- The fixed, see-through end of a cat toy's core. It holds the board, bears the turning barrel, and hangs in a frame.
- Datum: ball centre; z outward along the axle, y up, x forward.
- Motor carrier: flange 39.8 mm across, z = 3.5 to 5; screws 1.7 x 8 at y = ±17.4; a 3.2 mm notch at its rear.
- Board: 29.6 mm across, outer face at z = 16; holes 2.3 mm at (1.6, -4.2) and (-7.8, 2). Its USB-C shell, 8.94 x 3.16 mm, stands at y = -11.5. A lamp must show.
- Motor's back: z = 9.6, above the first hole; it needs a stop.
- Barrel: bore 29.9 mm, z = 17.4 to 20; inside radius 16.8 mm there, 21.65 mm near the middle. Rubber lip: 29 mm opening, from z = 20.
- Frame: lip z = 24.4 to 25.8, bore 9 mm, side slot 6.2 mm, head room 11.8 mm to z = 27.7; a fork grips flats at y = -2.65 and 3.05.
- Button stem on the axis, 2.5 mm.
- 35 mN m, 15 N sideways.
- 300,000 a year.

One clear moulding does the work of window, bearing, board tray and axle. Polycarbonate is clear and takes falls; the tool is polished.

The dome's wall is 1.2 mm and the pane 1.4 mm. The rim outside the pane is the journal, 29.6 mm across, with its thrust shoulder at z = 17.2. The pane itself is stepped in to 28.2 mm, so the rubber lip covers the bearing without touching.

The board rests on an inner ledge, over two unevenly placed posts that allow one position only. The first post runs on to 0.25 mm behind the motor and stops it from backing out. The port opening is 9.2 x 3.5 mm, with a lead-in for the socket.

The stub is 11.6 mm across with flats at -2.6 and +3 mm. Being unlike, they fit the fork one way only. Two slides form the 8.8 mm neck behind its head. It is hollow, and its end wall has a 2.8 mm guide for the button's stem. Two screw bosses and a rear key take the motor carrier.

The part in FreeCAD (millimetres):

```python
"""Window shell.

Drawn about the ball's centre with z inward along the axle: the window is at -z, so the brief's z changes sign here. x is forward and y up, as in the brief.
"""

import math
import FreeCAD as App
import Part
from FreeCAD import Vector

DRAFT = 0.5
TAPER = math.tan(math.radians(DRAFT))
WALL = 1.2
LEAD_IN = 0.3
BLEND_R = 0.35  # in the inside corners of mouldings
RUNNING_GAP = 0.1  # basic gap on the radius; the barrel's journal has 1.5 times this and a grease for plastics, and runs at 0.01 MPa and 0.7 m/s
CATCH_PLAY = 0.15  # behind a barb or a head
BARREL_R = 27
BARREL_END = 21.5
BARREL_END_R = 17.5
CROWN_R = (BARREL_END**2 + (BARREL_R - BARREL_END_R) ** 2) / (2 * (BARREL_R - BARREL_END_R))
FACE = 21  # the clear end faces lie just inside the tread's lips
MOTOR_L = 18.6
MOTOR_Z = 9
MOTOR_PLAY = 0.25
CORE_DEPTH = 4  # of the core's outside, under the crests of the barrel's ribs
JOINT_Z = -5
FLANGE_T = 1.5
FLANGE_R = 19.9
BELL_R, SKIRT_BORE_R = 21.15, 19.3
BOSS_D = 4
CORE_SCREWS = [(0, y) for y in (17.4, -17.4)]
SCREW_PILOT = 1.45
SCREW_CLEARANCE = 2
PILOT_DEPTH = 7
CORE_KEY_W, CORE_KEY_R = 3, 18.6
WINDOW_R, WINDOW_T, WINDOW_BORE_R, PANE_R = 14.8, 1.4, 13.7, 14.1  # the tread's lip runs in the rebate round the pane, and hides the bearing
SHOULDER_Z = -17.2
BOARD_T = 0.8
BOARD_Z = -16
POSTS = [(1.6, -4.2), (-7.8, 2)]
POST_D = 2.2
PORT_Y, PORT_W, PORT_H = -11.5, 9.2, 3.5  # opening for a USB Type-C receptacle
STUB_R = 5.8  # on the window
STUB_FLATS, STUB_NECK_R, STUB_END = (2.6, 3), 4.4, 27.4  # below and above: unlike, so that the frame's fork goes on only with the port below
RING_HUB_LIP = 25.8
RING_HUB_IN = 24.4
BUTTON_STEM_R = 1.2


def barrel_r(z, depth=0):
    """Radius at z of the surface that lies this deep under the rib crests."""
    return math.sqrt((CROWN_R - depth) ** 2 - z**2) - (CROWN_R - BARREL_R)


def barrel_z(r, depth=0):
    """Distance from the middle at which that surface has the radius r."""
    return math.sqrt((CROWN_R - depth) ** 2 - (r + CROWN_R - BARREL_R) ** 2)


def turned(*points):
    """A solid turned about z from a closed outline of (r, z). A third number makes the line to that point an arc that lies this deep under the rib crests."""
    edges = []
    for a, b in zip(points, points[1:] + points[:1]):
        start, end = Vector(a[0], 0, a[1]), Vector(b[0], 0, b[1])
        if len(b) > 2:
            z = (a[1] + b[1]) / 2
            edges.append(Part.Arc(start, Vector(barrel_r(z, b[2]), 0, z), end).toShape())
        else:
            edges.append(Part.LineSegment(start, end).toShape())
    return Part.Face(Part.Wire(edges)).revolve(Vector(0, 0, 0), Vector(0, 0, 1), 360)


def bar(points, half_length):
    """A bar along x, centred, with an outline of (y, z)."""
    outline = [Vector(-half_length, y, z) for y, z in points]
    return Part.Face(Part.makePolygon(outline + outline[:1])).extrude(Vector(2 * half_length, 0, 0))


def slot(a, b, r):
    """The outline of a slot round the centres a and b, parallel to XY."""
    along = (b - a).normalize() * r
    across = Vector(-along.y, along.x, 0)
    return Part.Wire([
        Part.LineSegment(a - across, b - across).toShape(),
        Part.Arc(b - across, b + along, b + across).toShape(),
        Part.LineSegment(b + across, a + across).toShape(),
        Part.Arc(a + across, a - along, a - across).toShape(),
    ])


def drafted_slot(a, b, r, height, draft):
    """A solid slot that narrows from a and b toward its end, upward or downward."""
    up = Vector(0, 0, height)
    end_r = r - abs(height) * math.tan(math.radians(draft))
    return Part.makeLoft([slot(a, b, r), slot(a + up, b + up, end_r)], True, True)


def axle_stub(r, flats, neck_r, base_z, neck_z, head_z, end_z):
    """A stub along z with a flat below and above, and a neck behind its head. The neck flares toward the flats, so that it finds the lip of the hub."""
    low, high, flare = -flats[0], flats[1], 0.4
    height = end_z - base_z
    lean = height * TAPER
    stub = Part.makeCone(r, r - lean, height, Vector(0, 0, base_z))
    stub.rotate(Vector(0, 0, 0), Vector(0, 0, 1), 90)  # the seam goes with the flats
    stub = stub.common(bar([(low, base_z), (high, base_z), (high - lean, end_z), (low + lean, end_z)], 2 * r))
    stub = stub.Solids[0]
    stub = stub.makeChamfer(LEAD_IN, [e for e in stub.Edges if abs(e.CenterOfMass.z - end_z) < 1e-4])
    neck = bar([
        (low, neck_z - flare), (low + 2 * flare, neck_z), (high - 2 * flare, neck_z), (high, neck_z - flare),
        (high, head_z + flare), (high - 2 * flare, head_z), (low + 2 * flare, head_z), (low, head_z + flare)], 2 * r)
    neck = neck.cut(Part.makeCylinder(neck_r, 2 * end_z))
    return stub.cut(neck).removeSplitter()


def pilot():
    """The drafted hole for a screw, with a lead-in, from z = 0 downward."""
    r, lean = SCREW_PILOT / 2, PILOT_DEPTH * TAPER / 2
    return turned((0, 0), (SCREW_CLEARANCE / 2, 0), (r + lean, -LEAD_IN), (r - lean, -PILOT_DEPTH), (0, -PILOT_DEPTH))


inner, bell_top, bell_bore_r = CORE_DEPTH + WALL, JOINT_Z + FLANGE_T, FLANGE_R + 1.5 * RUNNING_GAP
window_back, guide_r = WINDOW_T - FACE, BUTTON_STEM_R + 2 * RUNNING_GAP
shell = turned(
    (0, -FACE), (PANE_R - LEAD_IN, -FACE), (PANE_R, LEAD_IN - FACE), (PANE_R, window_back), (WINDOW_R - LEAD_IN, window_back), (WINDOW_R - 0.02, window_back + LEAD_IN),
    (WINDOW_R, SHOULDER_Z), (barrel_r(SHOULDER_Z, CORE_DEPTH), SHOULDER_Z), (BELL_R - 0.06, -barrel_z(BELL_R - 0.06, CORE_DEPTH), CORE_DEPTH), (BELL_R, bell_top),
    (bell_bore_r + 0.2, bell_top), (bell_bore_r + 0.02, bell_top - 0.4), (bell_bore_r, JOINT_Z), (SKIRT_BORE_R, JOINT_Z),
    (SKIRT_BORE_R - 0.1, -barrel_z(SKIRT_BORE_R - 0.1, inner)), (barrel_r(BOARD_Z, inner), BOARD_Z, inner),
    (WINDOW_BORE_R + 0.04, BOARD_Z), (WINDOW_BORE_R, window_back + WALL), (WINDOW_BORE_R - WALL, window_back), (0, window_back))
shell = shell.makeFillet(BLEND_R, [
    e for e in shell.Edges
    if abs(e.CenterOfMass.z - SHOULDER_Z) < 1e-4 and abs(e.Length - 2 * math.pi * WINDOW_R) < 1e-3])

# The stub, hollow, with a guide for the button's stem
stub = axle_stub(STUB_R, STUB_FLATS, STUB_NECK_R, FACE, RING_HUB_IN - CATCH_PLAY, RING_HUB_LIP + CATCH_PLAY, STUB_END)
stub.rotate(Vector(0, 0, 0), Vector(0, 1, 0), 180)
shell = shell.fuse(stub).removeSplitter()
hollow_r = guide_r + 0.1
hollow_x = STUB_NECK_R - WALL - hollow_r
shell = shell.cut(drafted_slot(
    Vector(-hollow_x, 0, window_back), Vector(hollow_x, 0, window_back), hollow_r, WALL - STUB_END - window_back, DRAFT))
shell = shell.cut(Part.makeCylinder(guide_r, WALL, Vector(0, 0, -STUB_END)))
shell = shell.cut(Part.makeCone(guide_r + LEAD_IN, guide_r, LEAD_IN, Vector(0, 0, -STUB_END)))

# Screw bosses and the key, joined to the wall and trimmed to the dome
bosses = [
    drafted_slot(Vector(x, y, BOARD_Z), Vector(x, y + math.copysign(4, y), BOARD_Z), (BOSS_D + 0.3) / 2, JOINT_Z - BOARD_Z, 2 * DRAFT)
    for x, y in CORE_SCREWS]
sections = []
for z in (BOARD_Z, bell_top):
    lean = (z - BOARD_Z) * TAPER
    x_in, x_out = 0.1 - CORE_KEY_R - lean, 0.1 - CORE_KEY_R - 3 + lean
    y = CORE_KEY_W / 2 + 0.1 - lean
    sections.append(Part.makePolygon([
        Vector(x_out, -y, z), Vector(x_in, -y, z), Vector(x_in, y, z), Vector(x_out, y, z), Vector(x_out, -y, z)]))
key = Part.makeLoft(sections, True, True)
mid = CORE_DEPTH + WALL / 2
dome = turned((0, BOARD_Z), (barrel_r(BOARD_Z, mid), BOARD_Z), (BELL_R - 0.6, -barrel_z(BELL_R - 0.6, mid), mid), (BELL_R - 0.6, 0), (0, 0))
shell = shell.fuse([part.common(dome) for part in bosses + [key]]).removeSplitter()
for x, y in CORE_SCREWS:
    shell = shell.cut(pilot().translated(Vector(x, y, JOINT_Z)))

# Posts that place the board
for (x, y), end in zip(POSTS, (MOTOR_Z - MOTOR_L - MOTOR_PLAY, BOARD_Z + BOARD_T + 2)):
    tip_r = POST_D / 2 - (end - window_back) * 1.2 * TAPER
    post = turned((0, window_back), (POST_D / 2, window_back), (tip_r, end - LEAD_IN), (tip_r - LEAD_IN, end), (0, end))
    shell = shell.fuse(post.translated(Vector(x, y, 0)))
shell = shell.removeSplitter()

# The port notches the pane's rim, and has a lead-in for the socket
port = Part.makeBox(PORT_W, 1.5 * PORT_H, WINDOW_T, Vector(-PORT_W / 2, PORT_Y - PORT_H, -FACE))
port = port.makeFillet(PORT_H / 2, [
    e for e in port.Edges
    if abs(e.CenterOfMass.y - (PORT_Y + PORT_H / 2)) < 1e-4 and abs(e.CenterOfMass.z - (WINDOW_T / 2 - FACE)) < 1e-4
    and abs(e.CenterOfMass.x) > 1])
shell = shell.cut(port)
mouth_r = (PORT_H + 0.5) / 2
mouth_x = (PORT_W + 0.7) / 2 - mouth_r
a, b = Vector(-mouth_x, PORT_Y + 0.25, window_back), Vector(mouth_x, PORT_Y + 0.25, window_back)
shell = shell.cut(Part.Face(slot(a, b, mouth_r)).extrude(Vector(0, 0, WALL + 0.5)))
shell = shell.cut(drafted_slot(a, b, mouth_r, -0.6, 45))

result = shell.removeSplitter()
Part.show(result)
```
